- The skull of a humanoid robot: it holds the camera and the three head covers on the nodding servo.
- Datum: the nod axis at mid-head; x left, y to the rear, z up.
- Servo output face at x 19, facing left, with four M3 threads on an 18 mm circle. Peak torque 5 N m.
- Depth camera: 62 mm wide, its top at z 89, with M3 threads there at x ±20, y -64. It looks forward and must keep its aim.
- Visor: two ledges with their tops at z 89, x ±43, y -42. Nape cover: two at z 89, x ±52, y 24. Both take 2.9 mm tapping screws from above.
- Dome: two posts that bear forward at x ±16, y 56, z 141, for tapping screws from behind.
- Whole head about 1 kg. Make 50 a year.

Eight screws in two directions have to meet one small output face. As a milled part this would be mostly chips; printed in PA12 powder it is one light piece, and nothing gets hot or, but for the seats of the servo's four screws, heavily loaded.

A 12 mm thick upright stands on the servo's output. Its screw heads sink 7 mm and bear on four steel sleeves, pressed into the 5 mm of nylon that is left. At its narrowest the upright is 26 mm wide, so 5 N m gives 5,000 / (12 × 26² / 6) = 3.7 MPa, less than a tenth of the nylon's strength.

On bare nylon the screws' grip is too weak. At a friction of 0.2, 5 N m asks 5,000 / (4 × 9 × 0.2) = 690 N of each screw. That is 47 MPa under its head, about the nylon's whole strength, so the nylon creeps and the grip fades. The upright can then slip in plain 3.4 mm holes, by up to 2.5°, and the camera loses its aim. The sleeves, 4.5 mm outside, 3.2 mm in the bore and 5 mm long, let the heads clamp steel on steel. Even at a friction of 0.15 that needs only 5,000 / (4 × 9 × 0.15) = 930 N of each screw, and 1 N m of tightening gives about 1,000 / (0.2 × 3) = 1,670 N. The nylon just bears sideways on the sleeves, with 5,000 / (4 × 9 × 4.5 × 5) = 6.2 MPa.

After printing, the four holes are drilled out to 4.4 mm, and the sleeves are pressed in flush with the output's face. Each head reaches 0.5 mm past its sleeve all round, and so holds the nylon too.

The upright carries a 3 mm shelf with its underside at z 89, where the camera and all four ledges hang. One face thus sets the camera, the visor and the nape cover to each other. A rib under the shelf leads the load across to the upright, which stands to one side.

At the rear a wall 10 mm thick rises to the dome's screws and gives them depth to bite. Two sloping ribs, 4 mm thick, brace it and stiffen the shelf toward the camera.

The model, in CadQuery:

```python
"""Head carrier. Here z = 0 lies 35 mm above the nod axis, the brief's datum; x and y are as in the brief."""

import math
import cadquery as cq

CLEAR = {2: 2.4, 2.5: 2.9, 3: 3.4, 4: 4.5, 5: 5.5}
COUNTERBORE = {2: 4.4, 2.5: 5.1, 3: 6.1, 4: 7.6, 5: 9.2}
NOD_Z = -35
SERVO = 44
SERVO_LENGTH = 38
HORN = 3
HORN_CIRCLE = 18
SLEEVE_SEAT = (4.4, 5)  # diameter and length; the steel sleeves pressed in are 4.5 outside, with a bore of 3.2
SHELF_Z = 54


def both(points):
    """The points and their mirror images across x = 0."""
    return [(side * p[0], *p[1:]) for p in points for side in (1, -1)]


SHELF_BOLTS = {"visor": both([(43, -42)]), "nape": both([(52, 24)])}
DOME_FIXINGS = both([(16, 106)])
CAMERA_BOLTS = both([(20, -64)])

face = SERVO_LENGTH + HORN - SERVO / 2

# Servo arm: its sides run tangent from the round end up to the shelf
way = math.atan2(SHELF_Z - NOD_Z, 13) + math.asin(15 / math.hypot(13, SHELF_Z - NOD_Z))
u, v = 15 * math.sin(way), NOD_Z - 15 * math.cos(way)
arm = (
    cq.Workplane("YZ", origin=(face, 0, 0))
    .moveTo(13, SHELF_Z)
    .lineTo(-13, SHELF_Z)
    .lineTo(-u, v)
    .threePointArc((0, NOD_Z - 15), (u, v))
    .close()
    .extrude(12)
)

# Rib under the shelf
rib = (
    cq.Workplane("XZ")
    .polyline([(face, SHELF_Z - 20), (face + 12, SHELF_Z - 20), (46, SHELF_Z), (-44, SHELF_Z)])
    .close()
    .extrude(3, both=True)
)

# Shelf, with all corners rounded but the two at the back
shelf = (
    cq.Workplane("XY", origin=(0, 0, SHELF_Z))
    .polyline([(30, -76), (60, -20), (58, 32), (26, 56), (-26, 56), (-58, 32), (-60, -20), (-30, -76)])
    .close()
    .extrude(3)
    .edges("|Z and (not >Y)")
    .fillet(8)
)

# Upright for the dome
upright = cq.Workplane("XY", origin=(0, 51, SHELF_Z)).rect(48, 10).extrude(112 - SHELF_Z)

carrier = arm.union(rib).union(shelf).union(upright)

# Gussets
for x in (-22, 22):
    gusset = (
        cq.Workplane("YZ", origin=(x, 0, 0))
        .polyline([(-54, SHELF_Z), (50, SHELF_Z), (50, 100)])
        .close()
        .extrude(2, both=True)
    )
    carrier = carrier.union(gusset)

# Sleeve seats on the servo horn, with counterbores above them
sleeve_seats = (
    cq.Workplane("YZ", origin=(face, 0, NOD_Z))
    .polarArray(HORN_CIRCLE / 2, 45, 360, 4)
    .circle(SLEEVE_SEAT[0] / 2)
    .extrude(SLEEVE_SEAT[1])
)
counterbores = (
    cq.Workplane("YZ", origin=(face + SLEEVE_SEAT[1], 0, NOD_Z))
    .polarArray(HORN_CIRCLE / 2, 45, 360, 4)
    .circle(COUNTERBORE[3] / 2)
    .extrude(7)
)

# Clearance holes through the shelf
shelf_holes = (
    cq.Workplane("XY", origin=(0, 0, SHELF_Z))
    .pushPoints(CAMERA_BOLTS + SHELF_BOLTS["visor"] + SHELF_BOLTS["nape"])
    .circle(CLEAR[3] / 2)
    .extrude(3)
)

# Dome fixings
dome_holes = cq.Workplane("XZ", origin=(0, 56, 0)).pushPoints(DOME_FIXINGS).circle(2.3 / 2).extrude(10)

carrier = carrier.cut(sleeve_seats).cut(counterbores).cut(shelf_holes).cut(dome_holes)

result = carrier
```
